Please design the post that carries a robot's head drives above its neck drive.

Datum: the crossing of the three neck axes; x left, y rearward, z up.
- Below, the yaw drive's output face is at z = -125: 13 mm pilot, four M3 on 22 mm at 45°, 3 mm dowel at y = 11. Two thin leads rise through its centre and need to be tied to the post.
- Above, the roll drive is held by its nose. Its 36 mm case ends at y = -31.5 and faces rearward: 24 mm nose, four M2.5 on 31 mm at 45°, 3 mm dowel 22.5° from upright toward +x.

The post turns ±155° inside a fixed neck cover of 34 mm inner radius, which reaches up to z = -34.

Peak torque is 10 N m about z, and 4 N m about x and y. 100 a year, indoors.

The leads come up the middle, so the post can't stand there. Its column stands in front, from y = -29 to -18. Its farthest corner is 30.7 mm from the axis, so it turns freely inside the 34 mm cover. The screw heads on the foot reach only to y = -10.5, which leaves a straight way in for the key. The leads are tied to the column's sides.

The column is 20 x 11 mm. Above z = -34 it thins to a 5 mm plate that spreads into a round head for the roll drive. There the 10 N m about z twist a section of 20 x 5 mm: 10,000 / (0.28 x 20 x 5²) = 71 MPa in shear. Bending by 4 N m about x gives 4,000 / (20 x 5² / 6) = 48 MPa. A 2.5 mm pad on the head meets the case.

The foot is also 5 mm thick and runs into the column's sides with 8.5 mm radii. The corner behind the column, at y = -18, is drawn sharp. There the foot is 27 mm wide, and 4 N m about x gives 4,000 / (27 x 5² / 6) = 36 MPa. Even three times that at the notch, 107 MPa, stays below the 160 MPa or so that 7075-T6 bears in fatigue; a cutter with a 1 mm corner radius eases it further. For 100 a year I mill it from one block of 7075-T6; a foot screwed to a column would add a joint just where the bending is largest.

CAD program (CadQuery, mm):

```python
"""Neck post."""

import math
import cadquery as cq

NECK_Z = 210  # crossing of the neck axes above the shoulder line
LEAD_IN = 0.5
CLEAR = {2: 2.4, 2.5: 2.9, 3: 3.4, 4: 4.5, 5: 5.5, 6: 6.6}
HEAD_D = {2: 3.8, 2.5: 4.5, 3: 5.5, 4: 7, 5: 8.5, 6: 10}  # ISO 4762

MINI_LENGTH, MINI_PILOT = 42, 13
MINI_OUT = (3, 4, 22)  # screw, count and bolt circle of the output
MICRO_D, MICRO_NOSE = 36, 24
MICRO_MOUNT = (2.5, 4, 31)  # screw, count and bolt circle of the case
DOWEL_D = 3
PAD = 2.5  # the case sits on a pad of its plate
BEAM_TOP = 43

low = BEAM_TOP + MINI_LENGTH - NECK_Z

# upright plate
plate = (
    cq.Workplane("XZ", origin=(0, -24, 0))
    .polyline([(-10, low), (10, low), (10, -24), (20, -10), (20, 20), (-20, 20), (-20, -10), (-10, -24)])
    .close()
    .extrude(5)
    .edges("|Y")
    .filter(lambda e: abs(e.Center().z + 24) < 0.01)
    .fillet(12)
    .edges("|Y")
    .filter(lambda e: abs(e.Center().z + 10) < 0.01)
    .fillet(20)
    .edges("|Y")
    .filter(lambda e: abs(e.Center().z - 20) < 0.01)
    .fillet(19.9)
)

foot = [(-10, -29), (10, -29), (16, -10), (16, 16), (-16, 16), (-16, -10)]
base = (
    cq.Workplane("XY", origin=(0, 0, low))
    .polyline(foot)
    .close()
    .extrude(5)
    .edges("|Z")
    .filter(lambda e: abs(e.Center().y + 10) < 0.01)
    .fillet(16)
    .edges("|Z")
    .filter(lambda e: abs(e.Center().y - 16) < 0.01)
    .fillet(15.9)
)

# rib that runs into the foot, with the fillets that the cutter leaves there
root, radius = low + 5, 8.5
bow = radius * (1 - math.sqrt(0.5))
rib = (
    cq.Workplane("XZ", origin=(0, -18, 0))
    .moveTo(-10, -34)
    .lineTo(10, -34)
    .lineTo(10, root + radius)
    .threePointArc((10 + bow, root + bow), (10 + radius, root))
    .lineTo(10 + radius, root - 1)
    .lineTo(-10 - radius, root - 1)
    .lineTo(-10 - radius, root)
    .threePointArc((-10 - bow, root + bow), (-10, root + radius))
    .close()
    .extrude(11)
    .intersect(cq.Workplane("XY", origin=(0, 0, low)).polyline(foot).close().extrude(-30 - low))
)

pad = cq.Workplane("XZ", origin=(0, -29, 0)).circle((MICRO_D + 1) / 2).extrude(PAD)
piece = plate.union(rib).union(base).union(pad)

# output of the yaw drive: pilot bore, dowel hole and screws
size, count, circle = MINI_OUT
piece = (
    piece.copyWorkplane(cq.Workplane("YX", origin=(0, 0, low)))
    .cskHole(MINI_PILOT, MINI_PILOT + 2 * LEAD_IN, 90, depth=5)
    .pushPoints([(circle / 2, 0)])
    .hole(DOWEL_D + 0.1, 5)
    .polarArray(circle / 2, 180 / count, 360, count)
    .hole(CLEAR[size], 5)
)

# case of the roll drive: pilot bore, dowel hole and sunk screws
size, count, circle = MICRO_MOUNT
angle = math.radians(90 / count)
piece = (
    piece.copyWorkplane(cq.Workplane("XZ", origin=(0, -29 - PAD, 0)))
    .cskHole(MICRO_NOSE, MICRO_NOSE + 2 * LEAD_IN, 90, depth=5 + PAD)
    .pushPoints([(circle / 2 * math.sin(angle), circle / 2 * math.cos(angle))])
    .hole(DOWEL_D + 0.1, 3)
    .copyWorkplane(cq.Workplane("ZX", origin=(0, -24, 0)))
    .polarArray(circle / 2, 180 / count, 360, count)
    .cboreHole(CLEAR[size], HEAD_D[size] + 0.6, size, depth=5 + PAD)
)

result = piece
```
